At the end of each drone arm, a plate carries a rotor motor and its controller on two tube clamps; 800 are needed a year. From the motor's axis, with x outward along the arm, the clamps take M5 screws at x = −46 and −120, y = ±28; the motor takes four M5 on radius 36, and its 28 mm nut reaches down at the centre; the cover takes M4 on radius 67 at ±60° and ±125°. The controller lies flat over x = −131 to −87 on M4 at (−105, ±16), with 9 × 23 mm sockets down at (−92, ±38) and power leads in 13 mm bushes at (−109, ±43), and phase leads descend near (4, 49). The cover leaves radius 78 round the motor, cut off at x = 73 in front and by flats 75 mm from the axis at the sides, ±51 at x = −70 and ±62 behind. Thrust peaks at 470 N, and the motor's nodding mode must stay above the 62 Hz of blade passing in hover.

Stiffness decides this plate, not strength. The motor overhangs the outer clamp's screws by 46 mm. Even at full thrust the bending at the clamp's edge is 470 N × 38 mm = 18 N m, under 10 MPa in a section 124 by 10 mm. I choose 10 mm of 6061 to keep the nodding mode up: about 80 Hz by estimate, to be tested.

The outline is laser cut. It follows the cover, broad round the motor and the controller with a waist of 98 mm between them. A 46 mm hole clears the nut, and windows pass the phase leads and the controller's sockets.

A jig then places the threads, the seats of the lead bushes and the clamp screws' countersinks. Those heads must lie flush, because the controller sits on the rear pair.

The model, in OpenSCAD:

```openscad
// Motor plate.

$fn = 96;

CLAMP_X = [-46, -120];
CLAMP_SCREW_Y = 28;
DECK_UNDER = 27;
DECK_TOP = 37;
CARRIER_SCREW_R = 36;
COVER_SCREW_R = 67;
COVER_SCREW_ANGLES = [60, 125, -125, -60];
ESC_X = -109;
ESC_LEAD_Y = 43;
LEAD_HOLE = 13;
ESC_SCREWS = [[-105, -16], [-105, 16]];
ESC_SOCKET_X = -92;
ESC_SOCKET_Y = 38;
eps = 0.01;

function polar(r, angle) = [r * cos(angle), r * sin(angle)];

function circle_of(r, count, first = 0) =
    [for (k = [0 : count - 1]) polar(r, first + 360 * k / count)];

function xy(p) = [p[0], p[1]];

function unit(v) = v / norm(v);

// The arc that rounds corner p between its neighbours a and b
function corner(a, p, b, r) =
    let (
        u = unit(a - p),
        v = unit(b - p),
        h = acos(u * v) / 2,
        centre = p + unit(u + v) * r / sin(h),
        from = p + u * r / tan(h) - centre,
        start = atan2(from[1], from[0]),
        sweep = sign(cross(v, u)) * (180 - 2 * h),
        steps = max(2, ceil(abs(sweep) * $fn / 360))
    )
    [for (k = [0 : steps]) centre + polar(r, start + sweep * k / steps)];

// A polygon; a third number rounds that corner.
module outline(points) {
    n = len(points);
    polygon([
        for (i = [0 : n - 1])
            each corner(xy(points[(i + n - 1) % n]), xy(points[i]),
                        xy(points[(i + 1) % n]), points[i][2])
    ]);
}

module block(x0, x1, y0, y1, z0, z1, r) {
    translate([x0, y0, z0])
        linear_extrude(z1 - z0)
            offset(r) offset(delta = -r)
                square([x1 - x0, y1 - y0]);
}

module bore(d, start, end, at = [[0, 0]]) {
    for (p = at)
        translate([p[0], p[1], start - eps])
            cylinder(d = d, h = end - start + 2 * eps);
}

module countersink(r, sink_r) {
    depth = sink_r - r;
    translate([0, 0, -depth])
        cylinder(r1 = r, r2 = sink_r + eps, h = depth + eps);
}

COVER_SCREWS = [for (a = COVER_SCREW_ANGLES) polar(COVER_SCREW_R, a)];
CLAMP_SCREWS = [for (x = CLAMP_X, s = [-1, 1]) [x, s * CLAMP_SCREW_Y]];

t = DECK_TOP - DECK_UNDER;
half = [[44, 64, 8], [-44, 62, 8], [-68, 48, 8], [-92, 60, 6], [-131, 60, 10]];
other_half = [for (i = [len(half) - 1 : -1 : 0]) [half[i][0], -half[i][1], half[i][2]]];

difference() {
    linear_extrude(t) outline(concat(half, other_half));

    bore(46, 0, t);
    for (s = [0, 1]) mirror([0, s, 0]) {
        block(-24, 22, 38, 56, -eps, t + eps, 6);
        bore(LEAD_HOLE, 0, t, [[ESC_X, ESC_LEAD_Y]]);
        block(ESC_SOCKET_X - 5, ESC_SOCKET_X + 5,
              ESC_SOCKET_Y - 12, ESC_SOCKET_Y + 12, -eps, t + eps, 3);
    }
    bore(5.5, 0, t, circle_of(CARRIER_SCREW_R, 4, 45));
    bore(4, 0, t, concat(COVER_SCREWS, ESC_SCREWS));
    bore(5.5, 0, t, CLAMP_SCREWS);
    for (p = CLAMP_SCREWS)
        translate([p[0], p[1], t]) countersink(2.75, 5.6);
}
```
